- Carries one 1.3 kg battery pack on a multirotor; comes off by hand with the pack strapped on.
- Datum: tray centre, X forward, heights from the tray's underside.
- Three posts at (44, 0) and (0, ±27.5): 7 mm seats at height 0, necks of 3 mm, heads of 5 mm between 1.4 and 2.4 mm.
- A fourth support at (−44, 0) has a sprung 4 mm pin that rises to 2.2 mm and is pressed down by hand to free the tray.
- The pack must lie flat, held by 20 mm straps.
- Room: a second tray's centre is 110 mm to the side.
- Load: 13 N, three times that on landing.
- Outdoors. 800 a year.

Heads that end at 2.4 mm ask for a plate of 2.5 mm, so that straps and pack bear on the plate and not on them. It is routed from laminate sheet, listed as phenolic laminate; for flight the grade to order is carbon-epoxy twill.

Each post gets a keyhole: a 5.6 mm entry and a 3.5 mm slot. The tray slides 5.5 mm, which carries the head 0.2 mm clear of the entry hole. A pocket 6.4 mm wide leaves a 1.2 mm web under the head, with 0.2 mm of play. A 4.3 mm hole at (−44, 0) takes the pin and blocks the slide.

The outline, 114 x 71 mm, surrounds the four supports and leaves room beside the next tray. Four bent slots, 3 mm wide, take two straps. Each strap lies across the top of the plate, goes down through its two slots, and comes up round the plate's edges and over the pack, which lies flat on both straps. No strap may run under the plate from slot to slot: at x = 24 to 44 mm it would cover the front entry hole, at x = 38.5 mm, and its twin at the rear would foul the fourth support, so that the tray could not be seated. Two more slots, 20 mm long, cross the tray at x = ±28.

CAD program (FreeCAD, mm):

```python
"""Battery tray."""

import FreeCAD as App
import Part
from FreeCAD import Vector
from math import sin, tan

CORNER = 1.6
TRAY_T = 2.5
TRAY_TRAVEL = 5.5
TRAY_RIM = [(55.5, 12), (57, 15), (57, 22), (50, 29.5), (25, 29.5), (22, 27), (18, 27), (9, 35.5)]
STRAP_SLOT, STRAP_SLOT_W = [(23, 19), (27, 22), (41, 22), (45, 19)], 3
WAIST_SLOT_X, WAIST_SLOT = 28, [(2.5, 0), (3.8, 6), (3.8, 10)]
POST_X, POST_Y = 44, 27.5
KEY_SLOT = 3.5
KEY_HOLE = 5.6
KEY_POCKET = 6.4
KEY_WEB = 1.2
CATCH_HOLE = 4.3
QUADRANTS = [(1, 1), (-1, 1), (-1, -1), (1, -1)]
TRAY_POSTS = [(POST_X, 0), (0, POST_Y), (0, -POST_Y)]


def prism(edges):
    """A plate of the tray's thickness from the edges of its outline."""
    return Part.Face(Part.Wire(edges)).extrude(Vector(0, 0, TRAY_T))


def rounded(points, radius=CORNER):
    """A polygon with all its corners rounded, as a plate."""
    corners = [Vector(x, y, 0) for x, y in points]
    arcs = []
    for before, corner, after in zip(corners[-1:] + corners[:-1], corners, corners[1:] + corners[:1]):
        u = (before - corner).normalize()
        v = (after - corner).normalize()
        half = u.getAngle(v) / 2
        setback = radius / tan(half)
        middle = corner + (u + v).normalize() * (radius / sin(half) - radius)
        arcs.append((corner + u * setback, middle, corner + v * setback))
    edges = []
    for arc, following in zip(arcs, arcs[1:] + arcs[:1]):
        edges.append(Part.Arc(*arc).toShape())
        edges.append(Part.LineSegment(arc[2], following[0]).toShape())
    return prism(edges)


def twofold(half):
    """An outline from its half above the X axis."""
    return half + [(x, -y) for x, y in half[::-1] if y]


def fourfold(quarter):
    """An outline from its first quadrant."""
    return twofold(quarter + [(-x, y) for x, y in quarter[::-1] if x])


def slot(a, b, width):
    """A round-ended slot between two centres."""
    a, b = Vector(a[0], a[1], 0), Vector(b[0], b[1], 0)
    along = (b - a).normalize() * (width / 2)
    side = Vector(-along.y, along.x, 0)
    return prism([
        Part.LineSegment(a - side, b - side).toShape(),
        Part.Arc(b - side, b + along, b + side).toShape(),
        Part.LineSegment(b + side, a + side).toShape(),
        Part.Arc(a + side, a - along, a - side).toShape(),
    ])


def holes(places, d):
    """Round holes through the tray."""
    return [Part.makeCylinder(d / 2, TRAY_T, Vector(x, y, 0)) for x, y in places]


def key_slots(width):
    """Slots along the tray's travel, one at each post."""
    return [slot((x - TRAY_TRAVEL, y), (x, y), width) for x, y in TRAY_POSTS]


tray = rounded(fourfold(TRAY_RIM))

cutouts = []
for sx, sy in QUADRANTS:
    bends = [(sx * x, sy * y) for x, y in STRAP_SLOT]
    for a, b in zip(bends, bends[1:]):
        cutouts.append(slot(a, b, STRAP_SLOT_W))
for x in (-WAIST_SLOT_X, WAIST_SLOT_X):
    cutouts.append(rounded(fourfold(WAIST_SLOT)).translated(Vector(x, 0, 0)))
cutouts += key_slots(KEY_SLOT)
cutouts += holes([(x - TRAY_TRAVEL, y) for x, y in TRAY_POSTS], KEY_HOLE)
cutouts += holes([(-POST_X, 0)], CATCH_HOLE)
tray = tray.cut(cutouts).removeSplitter()

key_pockets = [pocket.translated(Vector(0, 0, KEY_WEB)) for pocket in key_slots(KEY_POCKET)]
result = tray.cut(key_pockets).removeSplitter()
Part.show(result)
```
